- Fixed axle stub at each end of a conveyor's guide roller.
- Datum: the roller's end face. A 12 x 24 x 6 mm ball bearing sits flush inside it, and the bearing slides on this pin.
- A steel drive plate stands 27 mm outside the datum. One M6 screw through it holds the pin; it reaches 8 mm past the plate.
- An M6 tensioning screw with a 10 mm head crosses the pin's axis at right angles, 7.5 mm from the datum. Its head pulls against this pin.
- The belt loads each pin with about 500 N, at the bearing.
- 160 needed a year.

Everything sits round one axis, so it is turned from bar: a 12 mm journal for the bearing, then a 15 mm body out to the plate. 303 stainless cuts cleanly and needs no coating that would spoil the bearing fit. The shoulder starts 0.4 mm outside the roller, which leaves the bearing end play.

The plate end is tapped M6, 10 mm deep. The drill's point stops 1.7 mm short of the cross hole, so the two stay apart.

The tensioning screw passes through a 6.6 mm cross hole. Its head would rock on a round surface, so I cut an 11 mm seat, with its flat 5 mm from the axis.

Across that hole the section is smallest. The load acts 10.5 mm away: 500 x 10.5 = 5.3 N m on about 100 mm³, or some 50 MPa. The steel stands several times that. The plate end sees more, 15 N m, and relies on a fully tightened M6.

The part in build123d (millimetres):

```python
"""Snub pin."""

from functools import cache
from build123d import *

RIGHT, LEFT, BACK, FRONT, UP, DOWN = (Vector(v) for v in ((1, 0, 0), (-1, 0, 0), (0, 1, 0), (0, -1, 0), (0, 0, 1), (0, 0, -1)))
STANDING = (Align.CENTER, Align.CENTER, Align.MIN)
CUT = Mode.SUBTRACT
PITCH = {3: 0.5, 4: 0.7, 5: 0.8, 6: 1, 8: 1.25, 10: 1.5, 12: 1.75, 16: 2, 22: 1.5, 25: 1.5}
TAP_DRILL = {3: 2.5, 4: 3.3, 5: 4.2, 6: 5, 8: 6.8, 10: 8.5, 12: 10.2, 16: 14, 25: 23.5}
CLEAR = {3: 3.4, 4: 4.5, 5: 5.5, 6: 6.6, 8: 9, 10: 11, 12: 13.5}
CONVEYOR_W = 340
RAIL_W = 25
ROLLER_L = 286
BEARING = (12, 24, 6)  # 6901
DRAW_IN = 19.5
DRAW_SEAT = (11, 5)


def on(at, normal=UP, along=None):
    """The place at a point with its z along normal, and its x along the given way."""
    return Location(Plane(at, x_dir=along, z_dir=normal))


def pegs(d, length, spots=((0, 0, 0),), way=UP, mode=Mode.ADD):
    with Locations(*[on(spot, way) for spot in spots]):
        Cylinder(d / 2, length, align=STANDING, mode=mode)


def holes(d, depth, spots=((0, 0, 0),), way=UP):
    pegs(d, depth, spots, way, CUT)


def blind_taps(d, depth, spots, way):
    """Tapped holes with the run-out and point of their drill."""
    core, deep = TAP_DRILL[d] / 2, depth + 3 * PITCH[d]
    with BuildPart() as tool:
        turned([(0, 0), (d / 2, 0), (d / 2, depth), (core, depth), (core, deep), (0, deep + 0.6 * core)])
    with Locations(*[on(spot, way) for spot in spots]):
        add(tool.part, mode=CUT)


def turned(section, mode=Mode.ADD):
    """A body about z from its half section of (r, z) corners."""
    with BuildSketch(Plane.XZ) as half:
        Polygon(*section, align=None)
    revolve(half.sketch, Axis.Z, mode=mode)


JOURNAL_R = BEARING[0] / 2 - 0.005
SEAT_L = BEARING[2]
END_PLAY = 0.4  # at each end of a roller, whose inner rings slide on their pins
PIN_SHOULDER, SNUB_SHOULDER = (CONVEYOR_W - ROLLER_L) / 2 - RAIL_W, (CONVEYOR_W - ROLLER_L) / 2
SNUB_THREAD = 10
DRAW_Z = SNUB_SHOULDER - DRAW_IN
ROLLER_PIN_SECTION = [(0, -SEAT_L), (5.6, -SEAT_L), (JOURNAL_R, 0.4 - SEAT_L), (JOURNAL_R, END_PLAY), (7.5, END_PLAY), (7.5, PIN_SHOULDER), (4.98, PIN_SHOULDER), (4.98, PIN_SHOULDER + 5), (4.5, PIN_SHOULDER + 5.5), (0, PIN_SHOULDER + 5.5)]
SNUB_PIN_SECTION = [*ROLLER_PIN_SECTION[:5], (7.5, SNUB_SHOULDER - 0.4), (7.1, SNUB_SHOULDER), (0, SNUB_SHOULDER)]


def snub_pin():
    turned(SNUB_PIN_SECTION)
    blind_taps(6, SNUB_THREAD, [(0, 0, SNUB_SHOULDER)], DOWN)


@cache
def make_snub_pin():
    """The fixed snub roller's pin, on which the draw screw's head bears."""
    with BuildPart() as pin:
        snub_pin()
        holes(CLEAR[6], 20, [(-10, 0, DRAW_Z)], RIGHT)
        holes(DRAW_SEAT[0], 5, [(-DRAW_SEAT[1], 0, DRAW_Z)], LEFT)
    return pin.part


result = make_snub_pin()
```
